Please design the horizontal member that closes the top of an electronics box, front and rear. The box sits under the frame of a mobile walking trainer.

It fits between two 20 × 20 mm posts whose facing sides are 380 mm apart. An M5 screw comes out of each post on the member's axis and reaches 8.4 mm into it. With its middle as datum, two M5 screws at ±132 mm pass up through it into a steel tube that lies on top. Each may pull or push with 500 N. Cover panels fasten to the outward side with M5 screws, on one side of the box at 0, ±88 and ±176 mm; we'd like to be able to shift them.

There is 25 mm of height below the tube. The box is dry and indoors. Two go into each machine, ten a year.

Movable panel screws suggest a slotted profile: nuts slide to any place, and no panel thread has to be cut. I take standard 20 × 20 extrusion with a 6 mm slot, in 6063-T6, sawn to 380 mm. It matches the posts and needs no die for ten pieces a year.

The profile's 4.2 mm core hole is tapped M5, 12 mm deep, at both ends, so the 8.4 mm of screw doesn't bottom. Two 5.5 mm holes at ±132 mm pass the screws to the tube.

Each tie acts 58 mm from a post: 500 × 58 = 29,000 N mm. The profile's section modulus at the hole is about 710 mm³, so the stress is 41 MPa, well below the alloy's yield. The hole costs little, because it runs through the open slots and the core, near the middle of the section.

The model, in OpenSCAD:

```openscad
// Box long beam. It lies along z from one end, so the brief's datum, its middle, is at z = 190; x points up to the tube.

$fn = 96;
eps = 0.01;

TUBE = 20;
BOX_HALF = 210;
BOX_PITCH = 88;
PROFILE_SLOT = [[3.1, 10], [3.1, 8.4], [5.5, 8.4], [5.5, 6.6], [2.9, 4]];  // half a groove of 20 x 20 profile, slot 6
PROFILE_CORE = 4.2;
TAP = 5;
TAP_DEPTH = 12;
CLEAR = 5.5;

MID = TUBE / 2;
BOX_X = BOX_HALF - MID;
BOX_TIES = [for (s = [-1, 1]) s * 1.5 * BOX_PITCH];
length = 2 * (BOX_X - MID);

// A point turned by k quarter turns about the origin
function quarter(p, k) = [p, [-p.y, p.x], [-p.x, -p.y], [p.y, -p.x]][k];

module profile_outline() {
    groove = concat(
        PROFILE_SLOT,
        [for (i = [len(PROFILE_SLOT) - 1 : -1 : 0]) [-PROFILE_SLOT[i].x, PROFILE_SLOT[i].y]]
    );
    polygon([
        for (k = [0 : 3])
            for (p = concat([[TUBE / 2, TUBE / 2]], groove))
                quarter(p, k)
    ]);
}

// Slotted 20 x 20 profile along z from 0.
module profile(length) {
    linear_extrude(length)
        difference() {
            profile_outline();
            circle(d = PROFILE_CORE);
        }
}

difference() {
    profile(length);

    // end threads
    translate([0, 0, -eps])
        cylinder(d = TAP, h = TAP_DEPTH + eps);
    translate([0, 0, length - TAP_DEPTH])
        cylinder(d = TAP, h = TAP_DEPTH + eps);

    // tie holes, through along x
    for (t = BOX_TIES)
        translate([0, 0, length / 2 + t])
            rotate([0, 90, 0])
                cylinder(d = CLEAR, h = TUBE + 2 * eps, center = true);
}
```
